The conveyor's drive roller needs an end piece that brings in the torque. z = 0 is the end of the roller's aluminium tube, and z points outward.

The tube is 50 mm outside, with a bore of 47 mm for the last 14 mm. The conveyor belt has a guide rib, 6 mm wide and 4 mm high, that runs round this end, centred at z = 8.5. A fixed wall begins at z = 18. A 12 x 28 x 8 mm ball bearing occupies z = 25 to 33 and must locate the roller endwise. A toothed pulley with a 10 mm bore and an M4 set screw sits outside, between z = 40 and 61.

Peak torque is 4 N m, in both directions. The belt loads this end with about 450 N. 500 a year.

Shaft and roller end are one piece, turned from C45, so there is no joint between them to work loose under reversing torque. A 13 mm plug, 47.08 mm across, is pressed into the 47 mm bore.

The 50 mm flange continues the roller to z = 17, which leaves 1 mm to the wall. Its groove is 7 mm wide and 5 mm deep, so the rib has 1 mm of play in width and 1 mm in depth. A 32 mm hollow behind takes out weight.

A 16 mm shoulder ends at z = 25 and a circlip groove follows the bearing, so the inner ring is held both ways. The pulley's seat is 9.99 mm across, with a flat 12 mm long for the set screw. At 4 N m, the 10 mm shaft sees 16 x 4,000 / (π x 10³) = 20 N/mm² in torsion.

The part in build123d (millimetres):

```python
"""Drive stub. The tube's end is at z = 0."""

from build123d import *

CHEEK_Y = 229
SIDE_T = 4
ROLLER_D = 50
RAIL_T = 15
RAIL_Y = -CHEEK_Y + RAIL_T
ROLLER_END = 17
TUBE_Y = RAIL_Y + 1 + ROLLER_END
PLUG_D = 47
PLUG_L = 13
PLUG_HOLLOW = (32, 22)
PRESS = 0.08
VEE_W = 6
VEE_FLANK = 15
VEE_PLAY = 1
VEE_DEEP = 5
ROLLER_BEARING = (12, 28, 8)
STUB_SHOULDER_D = 16
PULLEY_SEAT_D, SEAT_END_Y, FLAT_DEEP = 10, -257, 0.5
SHAFT_CLIP = {12: (11.5, 1, 3.3), 25: (23.9, 1.2, 4.2)}  # DIN 471: groove, thickness, lug
CLIP_PLAY, LEAD_IN = 0.1, 0.5
SHAFT_GRIP = 0.01


def steps(*rows, z=0):
    """Half section of a round body from (diameter, length) rows, rising from z."""
    points = [(0, z)]
    for d, length in rows:
        points += [(d / 2, z), (d / 2, z + length)]
        z += length
    with BuildSketch(Plane.XZ) as half:
        Polygon(*points, (0, z), align=None)
    return half.sketch


def rims(builder, *places):
    """The circular edges about z at the given (diameter, height) places."""
    circles = builder.edges().filter_by(GeomType.CIRCLE)
    return [e for e in circles for d, z in places if abs(2 * e.radius - d) < 0.005 and (e.arc_center - Vector(0, 0, z)).length < 0.005]


def roller_end():
    """A plug that is pressed into the tube, whose end is at z = 0, and a flange with the groove for the belt's guide."""
    with BuildPart() as end:
        revolve(steps((PLUG_D + PRESS, PLUG_L), (ROLLER_D, ROLLER_END), z=-PLUG_L), Axis.Z)
        chamfer(rims(end, (PLUG_D + PRESS, -PLUG_L), (ROLLER_D, ROLLER_END)), LEAD_IN)
        with BuildSketch(Plane.XZ):
            with Locations((ROLLER_D / 2 - VEE_DEEP / 2, ROLLER_END / 2)):
                Trapezoid(VEE_W + VEE_PLAY, VEE_DEEP, 90 - VEE_FLANK, rotation=90)
        revolve(axis=Axis.Z, mode=Mode.SUBTRACT)
    return end.part


ROLLER_REAR = TUBE_Y - ROLLER_END
DRIVE_SHOULDER = ROLLER_REAR + CHEEK_Y - ROLLER_BEARING[2]
DRIVE_SEAT = -SEAT_END_Y - CHEEK_Y - SIDE_T
STUB_SEAT_D = ROLLER_BEARING[0] + SHAFT_GRIP
FLAT_L = 12

d, width = STUB_SEAT_D, ROLLER_BEARING[2]
groove, clip, _ = SHAFT_CLIP[ROLLER_BEARING[0]]
tip = TUBE_Y - SEAT_END_Y
with BuildPart() as stub:
    add(roller_end())
    revolve(steps(PLUG_HOLLOW, z=-PLUG_L), Axis.Z, mode=Mode.SUBTRACT)
    revolve(steps((STUB_SHOULDER_D, DRIVE_SHOULDER), (d, width), (groove, clip + CLIP_PLAY), (d, SIDE_T - clip - CLIP_PLAY), (PULLEY_SEAT_D - 0.01, DRIVE_SEAT), z=ROLLER_END), Axis.Z)
    chamfer(rims(stub, (PULLEY_SEAT_D - 0.01, tip), (d, tip - DRIVE_SEAT)), LEAD_IN)
    with Locations((PULLEY_SEAT_D / 2 - FLAT_DEEP, 0, tip)):  # a flat for the pulley's set screw
        Box(2, PULLEY_SEAT_D, FLAT_L, align=(Align.MIN, Align.CENTER, Align.MAX), mode=Mode.SUBTRACT)

result = stub.part
```
